Design the 60 mm square moving table of a linear stage. Heights are from the stage's mounting face, y from the centreline, x from the table's middle. Top face: height 30.

- Base ridge: 41 wide, 23.5 high, with an open channel along its middle, 32 wide at the top, in which the nut block runs. Balls of 2.5 mm run at y ±20.75, height 20.5, and return at y ±27.85. Strips close the returns from below, held by M2 screws from above at x ±12.5, y ±25.
- Top: eight M4 at 25 pitch on a 50 square; four M3 on a 32 square; two M2 at x -0.5 and -6.5, y -4.2.
- Nut block: top at height 23, tongue 4.97 × 0.7 on the centreline, M3 screws from above at x 4.5 and 21.5, y ±6.
- End caps: M2 at y ±21, 2.5 mm dowels at y ±12, height 26.8.

It carries 12 kg; a collision tips it with up to 48 N m. Balls must enter the loaded rows smoothly. Grease goes in from the sides. Handled daily, indoors. 300 a year.

Rolling balls need a hard track and daily handling needs stainless, so the table is 420. It is milled soft, its raceways are induction hardened to 55 HRC, and raceways, top and nut-block pads are then ground.

It is an inverted U with a 6 mm roof, 0.5 mm clear of the ridge. Each raceway is a gothic arch of 1.3 mm radius with 45° contact, so one row a side resists lift, side load and tipping. The last 5 mm at each end fall away by 0.015 mm, so a ball takes up its load gradually.

The return way is 2.7 mm wide and leaves only 0.8 mm of wall outside it, the price of a 60 mm width. Corner M4 threads are 6 mm deep; their drill stops about 0.9 mm short of that way.

Two pads with a 5 mm groove between them locate the nut block. The M2 heads for the strips sit 0.4 mm below the top. A 2.5 mm hole in each side leads grease to just above the loaded row.

The part in CadQuery (millimetres):

```python
"""Table."""

import math
import cadquery as cq

THREAD = {2: (0.4, 1.6, 2.2), 2.5: (0.45, 2.05, 2.9), 3: (0.5, 2.5, 3.4), 4: (0.7, 3.3, 4.5)}
MOUTH = 0.2  # countersink at a tapped or reamed hole, a side
LEAD_IN = 0.3
WIDTH = 60
GRID = 50  # mounting holes of base and table
PRESS = 0.02  # interference of a dowel in its hole
BALL_D = 2.5
RACE_Y, RACE_Z = 20.75, 20.5
ARCH_R, CONTACT = 0.52 * BALL_D, 45  # gothic arch: the radius of its flanks, and the angle at which a ball bears on them
RELIEF_W = 1
TABLE_RELIEF = 1.5
EASE, EASE_L = 0.015, 5  # the table's raceways are crowned: they fall away toward each end, so that a ball enters without load
ENTRY_ANGLE = 30
TABLE_ENTRY_L = 0.6
TURN_R, WAY_W = 3.55, 2.7  # half turn in a cap, and width of the return way
RETURN_Y = RACE_Y + 2 * TURN_R
WAY_Z0, WAY_Z1 = RACE_Z - WAY_W / 2, RACE_Z + WAY_W / 2
REBATE_Y0, REBATE_Y1 = 22.8, RETURN_Y + WAY_W / 2  # seat of a ball retainer
TABLE_L, TABLE_Z, ROOF_Z, SKIRT_Z, LEG_Y, TOP_BEVEL = 60, 30, 24, 18, 21, 1.3
PAD_Z, PAD_Y, GROOVE_W = 23, 10.5, 5  # two ground pads under the roof seat the nut block, and the groove between them takes its tongue
M4_SPOTS = [(i * GRID / 2, j * GRID / 2) for i in (-1, 0, 1) for j in (-1, 0, 1) if i or j]
M4_THREAD = 6
M3_SQUARE = 32
M3_SPOTS = [(i * M3_SQUARE / 2, j * M3_SQUARE / 2) for i in (-1, 1) for j in (-1, 1)]
M2_SPOTS = [(-0.5, -4.2), (-6.5, -4.2)]
RETAINER_PITCH = 25
RETAINER_SPOTS = [(i * RETAINER_PITCH / 2, j * GRID / 2) for i in (-1, 1) for j in (-1, 1)]
M2_BORE, M2_SINK = 4.3, 2.4  # DIN 974 depth: the heads stay under the top, which is ground after hardening
BLOCK_X = 13  # middle of the nut block
BLOCK_SPOTS = [(i * 8.5, j * 6) for i in (-1, 1) for j in (-1, 1)]
M3_BORE, M3_SINK = 6.5, 4
GREASE_X, GREASE_Z, GREASE_D = 6, 23.5, 2.5
CAP_SCREW_Y = 21
CAP_SCREW_Z = 26.8
GREASE_DEEP, CAP_THREAD = 10, 4.8  # depths
CAP_PIN_Y, CAP_PIN_D, CAP_PIN_L = 12, 2.5, 6


def turned(profile):
    """A round body about z, from its (radius, z) corners."""
    return cq.Workplane("XZ").polyline(profile).close().revolve(360, (0, 0, 0), (0, 1, 0))


def drill_point(d):
    return d / 2 * math.tan(math.radians(20))


def core_depth(d, deep):
    """The tap drill goes this deep, at its full diameter, under a thread of that depth."""
    return round(deep + 1.5 * THREAD[d][0] + 0.05, 2)


def drilled(d, deep):
    """A blind hole down from z = 0, ending in the drill's point."""
    return turned([(0, 0), (d / 2, 0), (d / 2, -deep), (0, -deep - drill_point(d))])


def tapped(d, deep, through=False):
    """A tapped hole down from z = 0, with a countersunk mouth."""
    core, end = THREAD[d][1], core_depth(d, deep)
    floor = [(0, -deep)] if through else [(core / 2, -deep), (core / 2, -end), (0, -end - drill_point(core))]
    return turned([(0, 0), (d / 2 + MOUTH, 0), (d / 2, -MOUTH), (d / 2, -deep), *floor])


def reamed(d, deep):
    """A dowel's hole, drilled a little deeper than it is reamed or ground."""
    core, end = d - 0.1, deep + 0.6
    return turned([(0, 0), (d / 2 + MOUTH, 0), (d / 2, -MOUTH), (d / 2, -deep), (core / 2, -deep), (core / 2, -end), (0, -end - drill_point(core))])


def placed(tool, plane, spots):
    """Copies of a tool at spots of a plane, with its z axis along the plane's normal."""
    shape = tool.val()
    return cq.Workplane(plane).pushPoints(spots).eachpoint(lambda loc: shape.moved(loc), True)


def raceway_section(x, y, relief):
    """Two gothic arches round a ball, which bears on their four flanks; the slots at their roots reach that far from its centre."""
    cos, sin = math.cos(math.radians(CONTACT)), math.sin(math.radians(CONTACT))
    shift_y, shift_z = (ARCH_R - BALL_D / 2) * cos, (ARCH_R - BALL_D / 2) * sin
    ball_y, ball_z = BALL_D / 2 * cos, BALL_D / 2 * sin
    h = RELIEF_W / 2
    root = math.sqrt(ARCH_R**2 - (h + shift_z) ** 2) - shift_y
    crest = math.sqrt(ARCH_R**2 - shift_y**2) - shift_z
    return (
        cq.Workplane("YZ", origin=(x, y, RACE_Z))
        .moveTo(relief, -h)
        .lineTo(relief, h)
        .lineTo(root, h)
        .threePointArc((ball_y, ball_z), (0, crest))
        .threePointArc((-ball_y, ball_z), (-root, h))
        .lineTo(-relief, h)
        .lineTo(-relief, -h)
        .lineTo(-root, -h)
        .threePointArc((-ball_y, -ball_z), (0, -crest))
        .threePointArc((ball_y, -ball_z), (root, -h))
        .close()
        .val()
    )


def entry_depth(length):
    """Of the tip of a cone that narrows to a ball's size in that length."""
    return length + BALL_D / 2 / math.tan(math.radians(ENTRY_ANGLE))


def race_entry(length):
    """The lead-in of a raceway, down from z = 0."""
    return turned([(0, 0), (entry_depth(length) * math.tan(math.radians(ENTRY_ANGLE)), 0), (0, -entry_depth(length))])


CROWNED = [(-TABLE_L / 2, EASE), (EASE_L - TABLE_L / 2, 0), (TABLE_L / 2 - EASE_L, 0), (TABLE_L / 2, EASE)]  # along a raceway of the table: x, and how much deeper it is

# half of the section, with return way, the seat of its retainer, and the nut block's pad
half = [
    (GROOVE_W / 2, ROOF_Z),
    (GROOVE_W / 2, PAD_Z),
    (PAD_Y, PAD_Z),
    (PAD_Y, ROOF_Z),
    (LEG_Y, ROOF_Z),
    (LEG_Y, SKIRT_Z),
    (REBATE_Y0, SKIRT_Z),
    (REBATE_Y0, WAY_Z0),
    (REBATE_Y1 - WAY_W, WAY_Z0),
    (REBATE_Y1 - WAY_W, WAY_Z1),
    (REBATE_Y1, WAY_Z1),
    (REBATE_Y1, SKIRT_Z),
    (WIDTH / 2, SKIRT_Z),
    (WIDTH / 2, TABLE_Z - TOP_BEVEL),
    (WIDTH / 2 - TOP_BEVEL, TABLE_Z),
]
table = (
    cq.Workplane("YZ", origin=(-TABLE_L / 2, 0, 0))
    .polyline(half + [(-y, z) for y, z in reversed(half)])
    .close()
    .extrude(TABLE_L)
    .faces(">Z")
    .edges("|Y")
    .chamfer(LEAD_IN)
)

for s in (-1, 1):  # raceways
    sections = [raceway_section(x, s * (RACE_Y + ease), TABLE_RELIEF) for x, ease in CROWNED]
    table = table.cut(cq.Workplane(obj=cq.Solid.makeLoft(sections, True)))

ends = [cq.Plane(origin=(e * TABLE_L / 2, 0, 0), xDir=(0, e, 0), normal=(e, 0, 0)) for e in (-1, 1)]
for end in ends:
    table = table.cut(placed(race_entry(TABLE_ENTRY_L), end, [(s * RACE_Y, RACE_Z) for s in (-1, 1)]))

top = cq.Plane(origin=(0, 0, TABLE_Z), xDir=(1, 0, 0), normal=(0, 0, 1))
table = table.cut(placed(tapped(4, M4_THREAD), top, [(x, y) for x, y in M4_SPOTS if y]))
for d, spots in ((4, [(x, y) for x, y in M4_SPOTS if not y]), (3, M3_SPOTS), (2, M2_SPOTS)):
    table = table.cut(placed(tapped(d, TABLE_Z - PAD_Z, through=True), top, spots))
table = (
    table.copyWorkplane(cq.Workplane(top))
    .pushPoints(RETAINER_SPOTS)
    .cboreHole(THREAD[2][2], M2_BORE, M2_SINK, TABLE_Z - SKIRT_Z)
)
table = (
    table.copyWorkplane(cq.Workplane(top))
    .pushPoints([(BLOCK_X + x, y) for x, y in BLOCK_SPOTS])
    .cboreHole(THREAD[3][2], M3_BORE, M3_SINK, TABLE_Z - SKIRT_Z)
)

for end in ends:
    table = table.cut(placed(tapped(2, CAP_THREAD), end, [(s * CAP_SCREW_Y, CAP_SCREW_Z) for s in (-1, 1)]))
    table = table.cut(placed(reamed(CAP_PIN_D - PRESS, CAP_PIN_L / 2 + 0.5), end, [(s * CAP_PIN_Y, CAP_SCREW_Z) for s in (-1, 1)]))
for e in (-1, 1):  # grease way to the ball row
    side = cq.Plane(origin=(GREASE_X, e * WIDTH / 2, GREASE_Z), xDir=(1, 0, 0), normal=(0, e, 0))
    table = table.cut(placed(drilled(GREASE_D, GREASE_DEEP), side, [(0, 0)]))

result = table
```
